One spring carries an end axle of a six-wheel rover. It links the left and right wheel arms, and must resist both wheels rising together but not one rising as the other falls.

Datum: midway between its two pins at ride height; x across, y toward the rover's middle, z up. y counts from the middle of the arms' 3.4 mm fins, which carry the pins; the grommets' middles lie at y = 7.
- Pins along y at x = ±46.6, in rubber grommets that need a 9 mm eye and have a 3 mm groove. The grommets allow 22 degrees of rocking each way.
- The arms pivot at x = ±30, z = -34.8. With both wheels fully up, the pins stand at x = ±27, z = 3.7.
- Wanted on each arm: about 0.3 N m at ride height and 1.6 N m fully up.
- Deck underside at z = 17; frame top at z = -7.8. Free to y = 80.
- Outdoors, wet. 1,000 a year.

A torsion coil with two equal legs does what is asked: pins that approach each other wind it up, while pins that move the same way mostly carry it along.

The wire is 3 mm, which fills the grommet's groove. The coil has a mean diameter of 24 mm and 3.35 turns, for a rate of 57 N mm a degree; it is wound up 10 degrees at ride height. Fully up, 1.6 N m over a 38.5 mm lever is 42 N at the eye. At the coil's far side, 69 mm away, that makes 42 x 69 / 2.65 = 1,090 MPa. I therefore specify patented wire of 1,840 MPa, stress-relieved after coiling, then nickel-plated and baked. Fatigue life is to be tested.

The legs leave the eyes high and dip 7 degrees toward the coil, to pass between frame and deck. Each eye is yawed 11 degrees, so that it stands square halfway between ride height and fully up, and rocks about equally to either side of that.

The model, in FreeCAD:

```python
"""End spring, drawn as wound up at ride height; free, its coil has 10 degrees less wrap.

The coil's axis is drawn along z. The eyes' middles lie at y = 7, one at z = 0 and the other 10.4 lower.
To bring it to the brief's datum, raise it 5.2, turn it -6.4 degrees about the y axis, which levels the eyes,
and then -7 degrees about the line through both eyes, along x, which dips the legs."""

import math
import FreeCAD as App
import Part
from FreeCAD import Vector

PIVOT_X = 30
WIDE_WASHER_T = 0.8  # ISO 7093 M3
FIN_HOLES = (6.5, 11, 15.5)
FIN_Z = 37
FIN_T = 3.4
RIDE = -9
WIRE, COIL_PITCH = 3, 3.1
EYE_GROMMET = dict(hole=9, panel=WIRE, bore=5, outside=13, flange=3)  # turns on a greased sleeve between two washers; the eye rocks 15 degrees each way in it, of the 22 that its flanges allow
EYE_GROMMET_L = WIRE + 2 * EYE_GROMMET["flange"]
EYE_R, EYE_WRAP, EYE_TIP = (EYE_GROMMET["hole"] + WIRE) / 2, 295, 0.5
EYE_X = PIVOT_X + FIN_HOLES[1] * math.cos(math.radians(RIDE)) - FIN_Z * math.sin(math.radians(RIDE))
EYE_Y = (FIN_T + EYE_GROMMET_L) / 2 + WIDE_WASHER_T
END_SPRING = dict(yaw=-11, climb=20, feed=6, knee_r=6, heading=63, coil_r=12, dip=7)  # yawed so that the eye stands square at half bump
END_COILS = 3
END_PRELOAD = 10


def tan(degrees):
    return math.tan(math.radians(degrees))


def rotate(v, axis, degrees):
    return App.Rotation(axis, degrees).multVec(v)


def signed_angle(v, other, normal):
    return math.degrees(math.atan2(v.cross(other).dot(normal), v.dot(other)))


def pod_leg(eye_x, yaw, climb, feed, knee_r, heading, coil_r, dip=0):
    """From the upright eye on a wheel arm (pod) round the knee: the wire's first end (point, heading, way to the eye's middle), its steps,
    the leg's direction, and where the coil's middle would lie with no leg."""
    X, Y, Z = Vector(1, 0, 0), Vector(0, 1, 0), Vector(0, 0, 1)
    eye = App.Placement(Vector(-eye_x, EYE_Y, 0), App.Rotation(X, dip) * App.Rotation(Z, yaw) * App.Rotation(Y, -climb))
    x_dir, y_dir, z_dir = (eye.Rotation.multVec(v) for v in (X, Y, Z))
    leg = rotate(X, Z, heading)
    toward, first = (rotate(v, y_dir, -EYE_WRAP) for v in (z_dir * -1, x_dir))
    knee, hinge, down = math.degrees(x_dir.getAngle(leg)), x_dir.cross(leg), Vector(0, 0, -1)
    steps = [("FEED", EYE_TIP), ("BEND", EYE_WRAP, EYE_R, 0, 0), ("FEED", feed), ("TURN", signed_angle(y_dir, hinge, x_dir)),
             ("BEND", knee, knee_r, 0, 0), ("TURN", signed_angle(hinge, down, leg))]
    coil = eye.multVec(Vector(feed, 0, EYE_R)) + (x_dir + leg) * (knee_r * tan(knee / 2)) + down.cross(leg) * coil_r
    return (eye.Base - toward * EYE_R - first * EYE_TIP, first, toward), steps, leg, coil


END_WRAP = 360 * END_COILS + 2 * END_SPRING["heading"]
END_RISE = COIL_PITCH * END_WRAP / 360
END_TILT = math.degrees(math.asin(END_RISE / 2 / EYE_X))  # the coil leans so that both eyes lie level


def end_spring_wire():
    start, steps, leg, coil = pod_leg(EYE_X * math.cos(math.radians(END_TILT)), **END_SPRING)
    steps.append(("FEED", -coil.x / leg.x))
    back = [("TURN", -step[1]) if step[0] == "TURN" else step for step in steps[::-1]]
    return WIRE, *start, [*steps, ("BEND", END_WRAP, END_SPRING["coil_r"], COIL_PITCH, END_PRELOAD), *back]


def spline(points, first, last):
    """The smooth cubic through evenly spaced points, with the given unit tangents at its ends."""
    spans, step = len(points) - 1, points[0].distanceToPoint(points[1])
    poles = [points[0], points[0] + first * (step / 3), *points[1:-1], points[-1] - last * (step / 3), points[-1]]
    for _ in range(30):  # each round brings the poles at least twice as close
        for i in range(1, spans):
            a, b = 3 if i == 1 else 2, 3 if i == spans - 1 else 2
            poles[i + 1] = (points[i] * 12 - poles[i] * a - poles[i + 2] * b) * (1 / (12 - a - b))
    curve = Part.BSplineCurve()
    curve.buildFromPolesMultsKnots(poles, [4] + [1] * (spans - 1) + [4], [step * k for k in range(spans + 1)], False, 3)
    return curve


def bent_wire(d, at, heading, toward, steps):
    profile = Part.Wire([Part.Circle(at, heading, d / 2).toShape()])
    path = []
    for word, size, *bend in steps:
        if word == "FEED":
            end = at + heading * size
            path.append(Part.LineSegment(at, end).toShape())
            at = end
        elif word == "TURN":
            toward = rotate(toward, heading, size)
        else:
            radius, pitch = bend[:2]
            axis, count = heading.cross(toward).normalize(), round(size / 7.5) if pitch else 2
            points = [at + (toward - rotate(toward, axis, a)) * radius + axis * (pitch * a / 360) for a in (size * k / count for k in range(count + 1))]
            if pitch:
                curve = spline(points, heading, rotate(heading, axis, size))
            else:
                curve = Part.Arc(*points)
            path.append(curve.toShape())
            at, heading, toward = points[-1], rotate(heading, axis, size), rotate(toward, axis, size)
    return Part.Wire(path).makePipeShell([profile], True, False)


result = bent_wire(*end_spring_wire())
Part.show(result)
```
